On a pool cleaner, a swivelling pipe is held in the frame's ring by a part that the owner locks by hand. h is measured up the pipe from the ring's top face.

- Ring: bore 57.7 mm. Two opposed grooves, 61.6 mm across and 8.6 wide, lead down to slots at h = -16.1 to -9.5, which run 28° round, clockwise from above, to the locked place. Two shallow grooves, 60.4 mm across, lie 79° and 259° anticlockwise from it, to stop the lock from creeping open; two more, at 107° and 287°, let the detents in.
- Pipe: 36.2 mm, with a stop bead of 37.9 mm at h = 32.3 and grip pads, 38 mm across, above it. The part comes down from the pipe's top, over the bead, and stays captive.
- Thrust balls: twelve of 5 mm on a 46.4 mm circle, tops at h = -25.6.
- Loads: 100 N up from the balls, 150 N down from the bead, 5 N m by hand.
- Wet hands, sun, chlorine. 20,000 a year.

One piece has to lock, spring and carry the bearing. ASA does all three in sun and chlorine, and moulding forms them together.

A sleeve reaches down to the balls and ends in a raceway of 2.8 mm radius, 0.3 mm deep. Two lugs, 61 mm across, take the pull: 100 N over two faces of 5 x 1.6 mm is 6 MPa. They are pointed below, to find their grooves. Against a stop one lug takes 5 N m at 29.4 mm, 170 N, at about 30 MPa, which is the tightest place.

Two noses sit on sprung arms 2.2 mm thick. Passing the bore bends them 0.9 mm over 15.4 mm, a strain of 1.3 %. The flank that leads while locking is 20°, the holding one 62°.

The upper lip has a 36.6 mm bore, and four slits let it spring over the bead. Twelve outer ribs give wet fingers a grip.

The model, in FreeCAD:

```python
"""Collar. z runs up the pipe; the ring's top face, h = 0, is at z = 204."""

import math
import FreeCAD as App
import Part
from FreeCAD import Vector

RING_R = 32.5
RING_S1 = 204
RING_BORE_R = 28.6  # at the ring's lower end; draft widens the bore to 57.7 across at the lugs
LUG_S0, LUG_S1, LUG_R, LUG_HALF = 190.2, 194.2, 30.5, 4
LUG_POINT = 2
LUG_RAMP = (1.5, 0.4)
DETENTS, NOSE_ANGLE, NOSE_TIP = (0, 180), 79, 29.8  # two opposed, so that the collar's play costs them no bite
NOSE_FLANKS = (20, 62)  # the easy flank leads while locking, the steep one holds the lock
SPRING_R, SPRING_ANGLES = 26.5, (70, 111)
FLANGE_S = (169.9, 173.4)
PIPE_R = 18.1
BALL_D = 5
TRACK_R = 23.2
GROOVE_R, GROOVE_DEPTH = 2.8, 0.3  # of both raceways
BALL_S = FLANGE_S[1] + BALL_D / 2
COLLAR_S0, COLLAR_S1, COLLAR_R0, COLLAR_R1, CAP_T = BALL_S + BALL_D / 2 + 0.05 - GROOVE_DEPTH, 236, 31.3, 20.2, 2.3
SLEEVE_R, COLLAR_NECK_R, PILOT_R = (21.3, 25), 24, RING_BORE_R + 0.1
CONE_R, COLLAR_RIBS, COLLAR_RIB_W, SLITS, SLIT_W, SLIT_S = 24.8, 12, 3.2, 4, 2, 210
COLLAR_PHASE = 46

O, Z = Vector(0, 0, 0), Vector(0, 0, 1)
XY = App.Rotation()
XZ = App.Rotation(Vector(1, 0, 0), 90)
YZ = App.Rotation(Vector(1, 1, 1), 120)


def outline(points, plane=XZ):
    """A face through the points; a third number rounds that corner."""
    corners = [Vector(p[0], p[1], 0) for p in points]
    edges, ends = [], []
    for i, p in enumerate(points):
        corner = corners[i]
        if len(p) > 2:
            back = (corners[i - 1] - corner).normalize()
            ahead = (corners[(i + 1) % len(corners)] - corner).normalize()
            half = back.getAngle(ahead) / 2
            reach = p[2] / math.tan(half)
            first, last = corner + back * reach, corner + ahead * reach
            middle = corner + (back + ahead).normalize() * (p[2] / math.sin(half) - p[2])
            edges.append(Part.Arc(first, middle, last).toShape())
            ends.append((first, last))
        else:
            ends.append((corner, corner))
    for a, b in zip(ends, ends[1:] + ends[:1]):
        edges.append(Part.makeLine(a[1], b[0]))
    face = Part.Face(Part.Wire(Part.sortEdges(edges)[0]))
    face.Placement = App.Placement(O, plane)
    return face


def nose(tip, turn=0):
    """The lopsided V of a detent, and of its grooves."""
    root = PILOT_R - 0.4
    easy, steep = [(tip - root) / math.tan(math.radians(flank)) for flank in NOSE_FLANKS]
    return outline([(root, -easy), (tip, 0, 0.3), (root, steep)], XY).rotated(O, Z, NOSE_ANGLE + turn)


def collar_bore():
    r = PIPE_R + 0.2
    return [(SLEEVE_R[0] + 0.15, COLLAR_S0), (SLEEVE_R[0] - 0.15, RING_S1 + CAP_T), (r + 0.05, COLLAR_S1 - 3), (r, COLLAR_S1)]


def make_rib():
    cap = RING_S1 + CAP_T
    low, high = Vector(COLLAR_R0 - 0.9, 0, cap), Vector(COLLAR_R1 + 0.6, 0, COLLAR_S1 - 0.8)
    sides = Part.makePolygon([high, Vector(COLLAR_R1 - 1, 0, high.z), Vector(SLEEVE_R[0] + 1, 0, cap - 1), Vector(low.x, 0, cap - 1), low])
    chord = (high - low).normalize()
    crown = (low + high) * 0.5 + Vector(chord.z, 0, -chord.x) * 0.3
    back = Part.Arc(low, crown, high).toShape()
    profile = Part.Face(Part.Wire(sides.Edges + [back]))
    sweep = profile.rotated(O, Z, -45).revolve(O, Z, 90)
    root, tip = COLLAR_RIB_W / 2, COLLAR_RIB_W / 2 - 0.4
    width = outline([(-root, cap - 2), (root, cap - 2), (tip, COLLAR_S1), (-tip, COLLAR_S1)], YZ)
    return sweep.common(width.extrude(Vector(RING_R, 0, 0)))


def make_lugs():
    point, (ramp, drop) = LUG_S0 - LUG_POINT, LUG_RAMP
    flank = [(LUG_HALF - LUG_POINT, point), (LUG_HALF, LUG_S0), (LUG_HALF, LUG_S1 - drop), (LUG_HALF - ramp, LUG_S1)]
    bar = outline(flank + [(-y, s) for y, s in reversed(flank)], YZ)
    bar = bar.translated(Vector(-RING_R, 0, 0)).extrude(Vector(2 * RING_R, 0, 0))
    # the seam lies at 90 degrees, clear of both lugs
    ring = outline([(LUG_R - LUG_POINT - 1.4, point), (LUG_R - LUG_POINT, point), (LUG_R, LUG_S0), (LUG_R, LUG_S1), (SPRING_R, LUG_S1)], YZ)
    return bar.common(ring.revolve(O, Z, 360))


def make_noses():
    toe = PILOT_R - 1  # their undersides are chamfered
    chamfer = outline([(toe, LUG_S0), (RING_R, LUG_S0 + RING_R - toe), (RING_R, LUG_S0 - 1), (toe, LUG_S0 - 1)]).revolve(O, Z, 360)
    noses = []
    for side in DETENTS:
        face = nose(NOSE_TIP, side).translated(Vector(0, 0, LUG_S0))
        noses.append(face.extrude(Vector(0, 0, LUG_S1 - LUG_S0)).cut(chamfer))
    return noses


def make_collar():
    cap = RING_S1 + CAP_T
    skin = [(SLEEVE_R[1], COLLAR_S0), (SLEEVE_R[1] + 0.15, LUG_S0), (COLLAR_NECK_R, LUG_S0), (COLLAR_NECK_R, RING_S1),
            (COLLAR_R0, RING_S1), (COLLAR_R0, cap, 0.8), (CONE_R, cap), (COLLAR_R1, COLLAR_S1, 0.5)]
    # the seam lies where a slit will be
    collar = outline(skin + collar_bore()[::-1]).rotated(O, Z, COLLAR_PHASE).revolve(O, Z, 360)
    # upper raceway
    collar = collar.cut(Part.makeTorus(TRACK_R, GROOVE_R, Vector(0, 0, COLLAR_S0 + GROOVE_DEPTH - GROOVE_R)))

    # the pilot's seam lies under a lug
    pilot = outline([(COLLAR_NECK_R - 1, LUG_S0), (PILOT_R - 0.8, LUG_S0), (PILOT_R, LUG_S0 + 0.8), (PILOT_R, LUG_S1),
                     (COLLAR_NECK_R - 1, LUG_S1)]).revolve(O, Z, 360)
    collar = collar.fuse(pilot)
    rib = make_rib()
    ribs = [rib.rotated(O, Z, COLLAR_PHASE + (k + 0.5) * 360 / COLLAR_RIBS) for k in range(COLLAR_RIBS)]
    collar = collar.multiFuse(ribs + [make_lugs()] + make_noses()).removeSplitter()

    # each detent's arm is cut free of the sleeve
    start, end = SPRING_ANGLES
    start -= 1.5
    gap = [(SLEEVE_R[1] + 0.15, LUG_S0 - 0.5), (SPRING_R + 0.03, LUG_S0 - 0.5), (SPRING_R - 0.03, LUG_S1 + 0.5), (SLEEVE_R[1] + 0.2, LUG_S1 + 0.5)]
    slot = [(SPRING_R - 0.5, LUG_S0 - 0.5), (RING_R, LUG_S0 - 0.5), (RING_R, LUG_S1 + 0.5), (SPRING_R - 0.5, LUG_S1 + 0.5)]
    for side in DETENTS:
        collar = collar.cut(outline(gap).rotated(O, Z, side + start).revolve(O, Z, end - start))
        collar = collar.cut(outline(slot).rotated(O, Z, side + start).revolve(O, Z, 4))

    # round-ended slits let the lip spring over the pipe's stop
    root, top = SLIT_W / 2 - 0.1, SLIT_W / 2 + 0.15
    slit = outline([(-top, COLLAR_S1), (-root, SLIT_S, root - 0.1), (root, SLIT_S, root - 0.1), (top, COLLAR_S1)], YZ)
    slit = slit.extrude(Vector(COLLAR_R0, 0, 0))
    for k in range(SLITS):
        collar = collar.cut(slit.rotated(O, Z, COLLAR_PHASE + k * 360 / SLITS))
    return collar.removeSplitter()


result = make_collar()
Part.show(result)
```
